- Each drone has two of these level bars. They carry the payload and keep the legs from spreading.
- Payload frames clamp round a 10 mm bar; that diameter is fixed.
- Datum: the bar's middle. Leg fittings hold it in 10.2 mm bores about 12 mm long, centred 144.6 mm either side. An M3 screw enters each fitting there, level and square to the bar.
- The bar goes in endways on the finished aircraft, through both fittings and through 12 mm notches in two plates at 85 mm either side.
- Load per bar: 98 N at mid-span (half of 10 kg, at twice its weight), and 95 N of pull from the legs in a hard landing.
- Outdoor use; 600 a year.

The payload fixes the outside at 10 mm, which leaves wall, length and ends to choose. Stock 6061 tube with a 1.5 mm wall does it. Over 289 mm, 98 N makes 7.1 N·m, and the section modulus of 75 mm³ gives 95 MPa. The pull from the legs adds only 2 to 3 MPa.

The bar is 304 mm long, so each end runs 7.4 mm past its screw and leaves metal to take the legs' pull. The ends have a 0.6 mm chamfer, because the bar must find two bores and two notches on its way in.

A 3.4 mm hole through one wall at each end takes the tip of the M3 screw. It stops the bar from sliding or turning, and lets it be drawn out again. The surface is anodised.

The model, in CadQuery:

```python
"""Bay rail, stood on end: z runs along the bar from one end, so the bar's middle is at z = 152."""

import math
import cadquery as cq

LEG_LEAN = 16
SKID_X = 207
M3_CLEAR = 3.4
CAP_D = 27
RAIL_CLAMP_AT = 217
RAIL_D = 10
RAIL_WALL = 1.5
RAIL_Z = 231
RAIL_L = 304
RAIL_CHAMFER = 0.6
SIN_LEG, COS_LEG = math.sin(math.radians(LEG_LEAN)), math.cos(math.radians(LEG_LEAN))
SKID_Z = CAP_D / 2
RAIL_AT = (RAIL_Z - SKID_Z) / COS_LEG - RAIL_CLAMP_AT

RAIL_PIN_X = SKID_X - (RAIL_CLAMP_AT + RAIL_AT) * SIN_LEG
RAIL_PINS = [RAIL_L / 2 - RAIL_PIN_X, RAIL_L / 2 + RAIL_PIN_X]

rail = (
    cq.Workplane("XY")
    .circle(RAIL_D / 2)
    .extrude(RAIL_L)
    .edges("%CIRCLE")
    .chamfer(RAIL_CHAMFER)
    .faces(">Z")
    .workplane()
    .hole(RAIL_D - 2 * RAIL_WALL)
)
pin_holes = (
    cq.Workplane("XZ")
    .pushPoints([(0, z) for z in RAIL_PINS])
    .circle(M3_CLEAR / 2)
    .extrude(RAIL_D)
)

result = rail.cut(pin_holes)
```
